- Holds two microplates or vial racks in a cooled drawer, and lifts out loaded without tools.
- Datum: the drawer's centre line, the rear of its front panel, and the top of its floor.
- Plates and racks measure 127.76 x 85.48 mm, with 3.2 mm corner radii. Their centres lie 45.5 and 133.5 mm behind the panel. A needle must find every well, so they may shift by 0.5 mm at most to any side.
- The floor is flat, with a 70 x 56 mm opening under each centre for cold air and a finger. A step rises 188.5 mm behind the panel.
- Two 3 mm pins stand 4 mm high, 182.5 mm behind the panel and 55 mm either side of centre.
- The drawer passes an opening 144 mm wide, whose top is 40 mm above the floor. A loaded rack is 35 mm tall.
- The needle, 0.72 mm thick, is taught the tray's position at two points.
- A hand may press with 50 N. Expect 4 to 40 °C, condensation and ethanol wipes.
- Six per instrument, 900 a year.

- **Material and process:** aluminium 6061 spreads the cold that reaches it through the floor's openings. It is milled from a block, so nests, pin holes and teaching points keep their places to each other, and then anodised.
- **Body:** 140 x 187 x 8 mm, with 2 mm to spare on each side of the cooler's opening.
- **Nests:** 128.4 x 86.2 mm and 6 mm deep. That leaves 0.32 and 0.36 mm a side. Their 1.6 mm corners are tighter than the plates' 3.2 mm, so the plates seat on their sides. A 0.6 mm chamfer leads them in.
- **Nest floor:** 2 mm. A rack then stands 37 mm high under the 40 mm limit. The drawer's floor supports most of it, so it need not be thicker.
- **Pin holes:** 3.1 mm, right through, so the tray is located yet lifts straight off.
- **Teaching points:** two cones, 3 mm at the mouth, on opposite side rims. They lie 134.8 mm apart across and 150 mm along, so a turned tray shows up clearly.

CAD program (OpenSCAD, mm):

```openscad
// Tray. The origin is on the drawer's centre line, 13.5 mm behind the rear of its front panel
// and 15 mm above the top of its floor; y runs to the rear, z up.

$fn = 96;

eps = 0.01;

FRONT_BACK = -13.5;
TRAY_W = 140;
TRAY_Y = [FRONT_BACK + 0.5, 174];
TRAY_Z = [-15, -7];
NEST_FLOOR = -13;
TRAY_PINS = [[-55, 169], [55, 169]];
TEACHING_POINTS = [[-67.4, 0], [67.4, 150]];
NEST = [128.4, 86.2];  // SBS nest
NEST_Y = [32, 120];
NEST_RADIUS = 1.6;
NEST_CHAMFER = 0.6;
PIN_D = 3.1;

// Places its children at the centres of the nest's corner radii.
module nest_corners() {
    for (x = [-1, 1], y = [-1, 1])
        translate([x * (NEST[0] / 2 - NEST_RADIUS), y * (NEST[1] / 2 - NEST_RADIUS), 0])
            children();
}

// Pocket with rounded corners and a chamfered rim.
module nest() {
    hull()
        nest_corners()
            translate([0, 0, NEST_FLOOR])
                cylinder(r = NEST_RADIUS, h = TRAY_Z[1] - NEST_FLOOR);
    hull()
        nest_corners()
            translate([0, 0, TRAY_Z[1] - NEST_CHAMFER])
                cylinder(r1 = NEST_RADIUS, r2 = NEST_RADIUS + NEST_CHAMFER + eps,
                         h = NEST_CHAMFER + eps);
}

// Countersunk blind hole down from the origin, with a drill point.
module drill(d, depth, sink) {
    rotate_extrude()
        polygon([
            [0, eps],
            [sink / 2, eps],
            [sink / 2, 0],
            [d / 2, -(sink - d) / 2],
            [d / 2, -depth],
            [0, -depth - 0.3 * d]
        ]);
}

difference() {
    translate([-TRAY_W / 2, TRAY_Y[0], TRAY_Z[0]])
        cube([TRAY_W, TRAY_Y[1] - TRAY_Y[0], TRAY_Z[1] - TRAY_Z[0]]);

    for (y = NEST_Y)
        translate([0, y, 0])
            nest();

    for (at = TRAY_PINS)
        translate([at[0], at[1], TRAY_Z[0] - eps])
            cylinder(d = PIN_D, h = TRAY_Z[1] - TRAY_Z[0] + 2 * eps);

    for (at = TEACHING_POINTS)
        translate([at[0], at[1], TRAY_Z[1]])
            drill(d = 1.5, depth = 2, sink = 3);
}
```
